Five of these cut the grass under a robotic mower, each swinging freely on a pivot 127 mm from the axis of a disc that turns at 3,000 rpm, and they must sweep a radius of 178 mm. The pivot is a 7 mm shoulder, 1.3 mm high, on the disc's upper face, under a hexagon head 11 mm across flats; guard posts begin 189 mm from the disc's axis, and a guard plate lies 14 mm above the disc. The blades meet wet grass, grit and now and then a stone, the operator changes them often, and 10,000 a year are needed for new machines alone.

A blade that swings should be light, so that a stone only folds it back. This one is 0.91 mm thick, tapers from 21 mm at the root to 10 mm at the tip, and weighs about 5 g. At 3,000 rpm it pulls on its pivot with 0.0052 × 0.146 × 314² = 75 N. The section beside the hole, 13.2 by 0.91 mm, sees about 6 MPa.

The tip lies 51 mm from the pivot, which gives the 178 mm sweep and stays 11 mm inside the posts. The 7.3 mm hole and 0.39 mm of play under the head let it turn all round.

Grade 420 stainless resists wet grass and hardens to 52 HRC. The blank is laser-cut, hardened, ground and coated. Both long edges get a 20° bevel from 12 mm outward. Only one leads at a time; turned over, the blade offers the other, which halves the number bought.

The model, in build123d:

```python
"""Blade. The origin lies on the pivot's axis, at the disc's upper face; x runs outward to the tip, away from the disc's axis."""

import math
from build123d import *

CUT_R = 178
PIVOT_R = 127
BLADE_T = 0.91
BLADE_ROOT, BLADE_TIP, BLADE_BACK, BLADE_HEEL, BEVEL, BEVEL_START = 10.5, 5, 2.5, 7.5, 20, 12
PIVOT_D = 7


def tan(degrees):
    return math.tan(math.radians(degrees))


def outline(plane, corners, radius=0):
    """A closed outline on a plane, with one corner radius, or one for each corner."""
    radii = radius if isinstance(radius, (list, tuple)) else [radius] * len(corners)
    face = Face(Wire.make_polygon([(*p, 0) for p in corners]))
    for p, r in zip(corners, radii):
        if r:
            face = face.fillet_2d(r, [face.vertices().sort_by_distance((*p, 0))[0]])
    return plane * face.outer_wire()


BLADE_L = CUT_R - PIVOT_R
BLADE_EDGE = [(BEVEL_START, BLADE_ROOT + (BLADE_TIP - BLADE_ROOT) * (BEVEL_START + BLADE_BACK) / (BLADE_L + BLADE_BACK)), (BLADE_L, BLADE_TIP)]


def blade_blank():
    with BuildSketch() as blank:
        add(Face(outline(Plane.XY, [(-BLADE_BACK, -BLADE_ROOT), (BLADE_L, -BLADE_TIP), (BLADE_L, BLADE_TIP), (-BLADE_BACK, BLADE_ROOT)], 0.6)))
        Circle(BLADE_HEEL)
        Circle(PIVOT_D / 2 + 0.15, mode=Mode.SUBTRACT)
    return blank.sketch


with BuildPart() as blade:
    extrude(blade_blank(), BLADE_T)
    a, b = Vector(BLADE_EDGE[0]), Vector(BLADE_EDGE[1])
    way = (b - a).normalized()
    with BuildSketch(Plane(a, x_dir=(way.Y, -way.X, 0), z_dir=-way), mode=Mode.PRIVATE) as wedge:
        Polygon((0, 0), (4, 4 * tan(BEVEL)), (-1, 2), (-1, 0), align=None)
    bevel = extrude(wedge.sketch, BLADE_L, dir=way, mode=Mode.SUBTRACT)
    add(bevel.mirror(Plane.XZ), mode=Mode.SUBTRACT)

result = blade.part
```
